Inside a folded steel channel on a moving carriage, this part backs up two guide rollers that run on the front and rear edges of a fixed rail, 32 mm wide. The channel's web is 6 mm thick, its inner face is 26 mm from the rail's outer face, and it is 88 mm wide inside with 8 mm bend radii; the rollers' 10 mm studs pass out through the web 29.05 mm to each side of the rail's middle, and each roller presses with up to 1.2 kN, centred 6 mm inside the rail's outer face. Between them a plastic pad, 16.1 mm across for a press fit and 6.5 mm long, must stop 0.5 mm short of the rail's outer face, and 200 blocks are needed a year.

Held in the 6 mm web alone, each stud would reach 32 mm to the roller's centre. That is 1.2 kN × 32 mm = 38 N m, or about 390 MPa in a 10 mm stud. A solid block welded to the web brings the support to within 7 mm of the roller's centre.

It is milled from S235 flat bar, 84 × 36 × 25 mm, which leaves 1 mm between block and rail. The two studs pass through 10.1 mm holes with little play, so the rollers stay square to the rail.

The two short edges against the web are chamfered 6 mm, since a sharp edge would ride on the channel's bends. The web is flat only to 36 mm from the middle, and the block's flat ends there too. With 5 mm chamfers it would reach 37 mm, and the block would stand about 0.06 mm off the web. A blind hole in the middle, 16 mm wide and 6 mm deep, holds the pad so that it stands 0.5 mm proud.

The part in CadQuery (millimetres):

```python
"""Upper block. Its face toward the rail lies on z = 0, 1 mm off the rail, and z runs to the web; x = 0 is the rail's middle."""

import cadquery as cq

COLUMN = 100
GUIDE_W = 32
GUIDE_H = 30
CHANNEL_Y = 112
CHANNEL_T = 6
FOLLOWER_D = 26
BLOCK_Y = COLUMN / 2 + GUIDE_H + 1
FOLLOWER_X = (GUIDE_W + FOLLOWER_D) / 2 + 0.05

t = CHANNEL_Y - CHANNEL_T - BLOCK_Y

result = (
    cq.Workplane("XY")
    .rect(84, 36)
    .extrude(t)
    .faces(">Z")
    .edges("|Y")
    .chamfer(6)  # clears the channel's bends, which begin 36 from the middle
    .faces("<Z")
    .workplane(origin=(0, 0, 0))
    .pushPoints([(-FOLLOWER_X, 0), (FOLLOWER_X, 0)])
    .hole(10.1)
    .faces("<Z")
    .workplane(origin=(0, 0, 0))
    .hole(16, 6)
)
```
